- Closes the lower end of a 6.9 bar air cylinder, and holds the rod's bush and seal. Datum: cylinder axis and underside, which stands on a flat frame.
- Frame: 3 mm dowels, 2.5 mm proud, at (15.3, -5.8) and (-15.3, 5.8).
- Barrel: 41.5 mm socket, 3 mm deep, which clamps this part down; then a 38.1 mm bore. O-ring: 35.5 × 1.5 mm.
- Air enters from a groove in the bore, 14 to 17 mm up, and must reach the piston.
- The piston's rubber stop, 15 to 24 mm across, lands 17 mm up with 786 N.
- Rod: 12.66 mm. Bush: 19.05 × 7.5 mm. Seal: U-cup 12.7 × 17.5 × 2.4 mm.
- Two cranks, 6.6 mm thick in the plane x = 0, rise 4.5 mm above the underside near the rod, and still 0.4 mm at 12.5 mm from the axis.
- 600 a year.

Nearly every feature is round about the rod, so the head is turned from 6061-T6 bar, then slotted and drilled.

A 3 mm flange is caught between barrel and frame, so it needs no screws of its own. Above it a 38.02 mm plug carries the O-ring at 9.5 mm, below the air groove. From 13.5 mm up the plug shrinks to a 34 mm neck, and air passes round it to the piston. No passage has to be drilled, and the head works either way round on its two dowels. Its top is at 17 mm, where the rubber stop lands.

From below, a recess 26 mm wide and 5.3 mm deep clears the cranks' tips, and a slot 8 mm wide and 2 mm deep clears their backs. Then come the bush's 19 mm seat and the seal's 17.5 mm groove, under a lip with a 13 mm hole.

The seal goes in before the bush. That keeps the head in one piece, but it traps the seal behind the bush, so all three are changed as a set.

CAD program (CadQuery, mm):

```python
"""Head. Closes the barrel's lower end, and holds the rod's bush and seal. No air passes through it, so it works either way round"""

import cadquery as cq

EDGE = 0.3  # broken edges and lead-ins
PLUG_PLAY = 0.08  # of the plug in the barrel's anodised bore
HEAD_DOWELS = [(15.3, -5.8), (-15.3, 5.8)]
BORE = 38.1
HEAD_SEAT_D = 41.5
RING_ROOT_D, RING_SLOT_W = 35.7, 2  # the O-ring's groove
HEAD_H, HEAD_FLANGE_T, HEAD_GROOVE_Z = 17, 3, 9.5
HEAD_NECK_D, HEAD_NECK_Z = 34, 13.5  # closing air passes round the neck to the piston
HEAD_RECESS_D, HEAD_RECESS_DEPTH = 26, 5.3  # room for the levers' tips
HEAD_RELIEF_W, HEAD_RELIEF_DEPTH = 8, 2  # room for the levers' backs
HEAD_SOCKET_D, HEAD_SOCKET_DEPTH = 3.1, 3.5  # for the dowels
ROD_BUSH_OD = 19
ROD_BUSH_L = 7.5
ROD_PASS_D = 13
CUP_SECTION = 2.4
CUP_SLOT_W = 2.8
ROD_SIZE = 12.7
ROD_CUP_D = ROD_SIZE + 2 * CUP_SECTION


def half_section(*points):
    """The half section of a round piece about Z, from (diameter, z) corners."""
    return cq.Workplane("XZ").polyline([(d / 2, z) for d, z in points]).close()


flange_d, plug_d, seat_d = HEAD_SEAT_D - 0.2, BORE - PLUG_PLAY, ROD_BUSH_OD
seal_z = HEAD_RECESS_DEPTH + ROD_BUSH_L
head = half_section(
    (HEAD_RECESS_D, 0), (flange_d, 0), (flange_d, HEAD_FLANGE_T), (plug_d, HEAD_FLANGE_T),
    (plug_d, HEAD_GROOVE_Z), (RING_ROOT_D, HEAD_GROOVE_Z),
    (RING_ROOT_D, HEAD_GROOVE_Z + RING_SLOT_W), (plug_d, HEAD_GROOVE_Z + RING_SLOT_W),
    (plug_d, HEAD_NECK_Z - EDGE), (plug_d - 2 * EDGE, HEAD_NECK_Z), (HEAD_NECK_D, HEAD_NECK_Z), (HEAD_NECK_D, HEAD_H),
    (ROD_PASS_D, HEAD_H), (ROD_PASS_D, seal_z + CUP_SLOT_W), (ROD_CUP_D, seal_z + CUP_SLOT_W),
    (ROD_CUP_D, seal_z + EDGE), (ROD_CUP_D + EDGE, seal_z), (seat_d, seal_z),
    (seat_d, HEAD_RECESS_DEPTH + EDGE), (seat_d + 2 * EDGE, HEAD_RECESS_DEPTH), (HEAD_RECESS_D, HEAD_RECESS_DEPTH),
).revolve(360, (0, 0), (0, 1))
head = head.cut(
    cq.Workplane("XY").box(HEAD_RELIEF_W, HEAD_SEAT_D, HEAD_RELIEF_DEPTH, centered=(True, True, False))
)
# the sockets open downwards, so their plane is YX
head = (
    head.copyWorkplane(cq.Workplane("YX"))
    .pushPoints([(y, x) for x, y in HEAD_DOWELS])
    .cskHole(HEAD_SOCKET_D, HEAD_SOCKET_D + 2 * EDGE, 90, HEAD_SOCKET_DEPTH)
)

result = head
```
